- Holds a door shut: the lock's cam turns up behind it, and it must pull the door at least 1.5 mm home.
- Datum: the lock's axis on the door's outer face; x right, y back into the case, z up; mm.
- Cam: 2 thick, 14 wide, round tip 18.5 from the axis. Locked, it points up with its front face at y 17. Unlocked, it lies level, below z 7.
- The fixed wall behind has its front face at y 24.
- The door's top flange lies at z 18.4 to 19.6 and reaches back to y 15.
- Two rubber bumpers, 12 across, stand on the wall at x ±60, z 19.
- The frame's top flange is at z 34.8.
- Load: the squeezed bumpers push the cam forward against it with an estimated 70 N.
- Dry room, thousands of lockings. 3,000 a year.

The cam needs a surface in front of it that leads it backward as it rises. I fold a Z from 1.2 galvanised strip: a sloping lip, a short shelf, and a flange up the wall.

The lip starts at z 11.5, clear of the level cam, and leans 15 degrees. From there to the cam's tip at 18.5 it draws the door 7 x tan 15 = 1.9 mm. The shelf passes behind and above the door's flange.

At 90 long it fits between the bumpers. Two countersunk rivets at x ±30 hold the flange, and with the flange above the shelf they can be set from the front. 70 N at 8.7 below the rivets is about 610 N mm, or some 30 MPa in the flange.

A progressive die makes holes, outline and both bends. The part is powder coated, except behind the flange, for the earth, and on the back of the lip, where the cam would scrape it off.

CAD program (OpenSCAD, mm):

```openscad
/*
Strike. The cam's tip climbs the back of its sloping lip, and so draws the door 1.9 in, onto the bumpers.

Heights here are from the case's underside, 141 below the lock's axis.
*/

$fn = 96;
eps = 0.01;

T = 1.2;                                // thickness
R = 1.2;                                // inside bend radius
SINK_RIVET = [6, 3.3, 120];             // head diameter, hole diameter, cone angle
SIDES = [-1, 1];
FRAME_DEPTH = 24;
WINDOW_Z = [14.5, 161.5];
STRIKE_LENGTH = 90;
STRIKE_Z = [152.5, 173];
STRIKE_SLOPE = 15;
LOCK_Z = 141;
CAM_Y = 17;
CAM_REACH = 18.5;

STRIKE_RIVETS = [for (s = SIDES) [s * STRIKE_LENGTH / 3, STRIKE_Z[1] - 4.8]];

// Where the lip is at a height, at a depth into the sheet from the face that the cam climbs.
function lip_y(z, depth) =
    CAM_Y - depth / cos(STRIKE_SLOPE) + (z - LOCK_Z - CAM_REACH) * tan(STRIKE_SLOPE);

// Points along an arc, from one angle to another.
function arc(centre, radius, from, to, steps = 24) = [
    for (i = [0 : steps])
        let (a = from + (to - from) * i / steps)
        centre + radius * [cos(a), sin(a)]
];

head = WINDOW_Z[1];
below = head - T / 2;
above = head + T / 2;
tip_y = lip_y(STRIKE_Z[0], T / 2);
tip_z = STRIKE_Z[0];
across = T / 2 * cos(STRIKE_SLOPE);
up = T / 2 * sin(STRIKE_SLOPE);

// the centres of the two bends, each shared by its inside and outside
lip_bend = [lip_y(below - R, -R), below - R];
back_bend = [FRAME_DEPTH - T - R, above + R];

// The bent sheet from the side, as [y, z].
module profile() {
    polygon(concat(
        [[tip_y + across, tip_z - up]],
        arc(lip_bend, R, 180 - STRIKE_SLOPE, 90),
        arc(back_bend, R + T, -90, 0),
        [[FRAME_DEPTH, STRIKE_Z[1]], [FRAME_DEPTH - T, STRIKE_Z[1]]],
        arc(back_bend, R, 0, -90),
        arc(lip_bend, R + T, 90, 180 - STRIKE_SLOPE),
        [[tip_y - across, tip_z + up]]
    ));
}

// A countersunk hole through the sheet, going up from its head at z = 0.
module sink_hole() {
    head_d = SINK_RIVET[0];
    hole_d = SINK_RIVET[1];
    flare = tan(SINK_RIVET[2] / 2);

    translate([0, 0, -eps]) {
        cylinder(d = hole_d, h = T + 2 * eps);
        cylinder(r1 = head_d / 2 + eps * flare, r2 = 0, h = head_d / 2 / flare + eps);
    }
}

module strike() {
    difference() {
        rotate([90, 0, 90])
            linear_extrude(height = STRIKE_LENGTH, center = true)
                profile();

        for (p = STRIKE_RIVETS)
            translate([p[0], FRAME_DEPTH - T, p[1]])
                rotate([-90, 0, 0])
                    sink_hole();
    }
}

strike();
```
